Turned by hand, often with gloves on, this ring pulls a drone's rotor arm against its socket and must not shake loose. Take the joint face as datum. Inward, the socket has an M42 × 1.5 thread 10.5 mm long, and a plastic shell 47 mm across ends at 17 mm but can grow outward by 3.9 mm. Outward comes the arm's flange, 39.8 mm across and 4 mm thick, then its 35 mm tube, on which the ring stays captive. The arm's key must enter its notch 13.5 mm before home, well before any thread catches. Expect 4 N·m of hand torque, rain, and rotor vibration; 720 are needed a year.

With roughly 4 N·m by hand, a 1.5 mm pitch gives some 600 N of pull, enough to take the play out of the joint. The ring is 50 mm across for the grip and 32 mm long, with a diamond knurl.

The thread engages for five turns, 7.5 mm, and first catches 8.5 mm from home, 5 mm after the key should have entered. An arm whose key is blocked can't be screwed on. A relief behind the thread lets it run up to the shoulder that presses on the flange.

The inner mouth is opened to 48 mm as a skirt, so the swelling shell slides inside it with 4.5 mm of room. This leaves a wall of only 1 mm, but the skirt carries no load.

A groove in the 35.4 mm bore holds an O-ring that drags on the tube and resists loosening. All round features suit one bar of 6061: turned, knurled, threaded and parted off, then hard anodised black for wear.

The part in CadQuery (millimetres):

```python
"""Collar. z runs outward along the arm from the ring's inner end, so the joint face lies at z = 16.5; the radii count from the drone's axis."""

import cadquery as cq

STUB = [(130, 57, 33), (190, 53, 33), (250, 46, 31), (280, 41, 29), (310, 34, 27), (341, 23.5, 23.5)]  # radius, half width, half height
STUB_FLOAT = 4
TUBE_D = 35
COLLAR_D, COLLAR_L, COLLAR_R, COLLAR_EDGE = 50, 32, 361.5, 0.5
FACE_R = 378
THREAD_D = 42
THREAD_PITCH = 1.5
COLLAR_TURNS = 5
FLANGE_T = 4
GROOVE_W = 2
GROOVE_DEPTH = 1.2
COLLAR_SEAL = 26
TUBE_R = FACE_R + FLANGE_T


def turned(*profile):
    """A body of revolution about z, from (diameter, z) corners."""
    return (
        cq.Workplane("XZ")
        .polyline([(d / 2, z) for d, z in profile])
        .close()
        .revolve(360, (0, 0), (0, 1))
    )


COLLAR_SHOULDER, COLLAR_MOUTH, COLLAR_BORE = TUBE_R - COLLAR_R, FACE_R - COLLAR_TURNS * THREAD_PITCH - COLLAR_R, TUBE_D + 0.4
COLLAR_RELIEF, COLLAR_SKIRT, COLLAR_THROAT = 3.15, 2 * STUB[-1][1] + 1, THREAD_D + 1  # the stub's end slides into the skirt
COLLAR_INSIDE = [(COLLAR_SKIRT, 0), (COLLAR_SKIRT, STUB_FLOAT), (COLLAR_THROAT, STUB_FLOAT + 1), (COLLAR_THROAT, COLLAR_MOUTH - 1), (THREAD_D, COLLAR_MOUTH - 1)]

# the diamond knurl outside is left off
collar = (
    cq.Workplane("XY")
    .circle(COLLAR_D / 2)
    .extrude(COLLAR_L)
    .edges("%CIRCLE")
    .chamfer(COLLAR_EDGE)
)
collar = collar.cut(
    turned((0, 0), *COLLAR_INSIDE, (THREAD_D, COLLAR_SHOULDER), (COLLAR_BORE, COLLAR_SHOULDER), (COLLAR_BORE, COLLAR_L - 0.5), (COLLAR_BORE + 1, COLLAR_L), (0, COLLAR_L))
)

# thread relief
relief = (
    cq.Workplane("XY", origin=(0, 0, COLLAR_SHOULDER))
    .circle(THREAD_D / 2 + 0.25)
    .extrude(-COLLAR_RELIEF)
)
groove = (
    cq.Workplane("XY", origin=(0, 0, COLLAR_SEAL))
    .circle(TUBE_D / 2 + GROOVE_DEPTH)
    .extrude(GROOVE_W / 2, both=True)
)

result = collar.cut(relief).cut(groove)
```
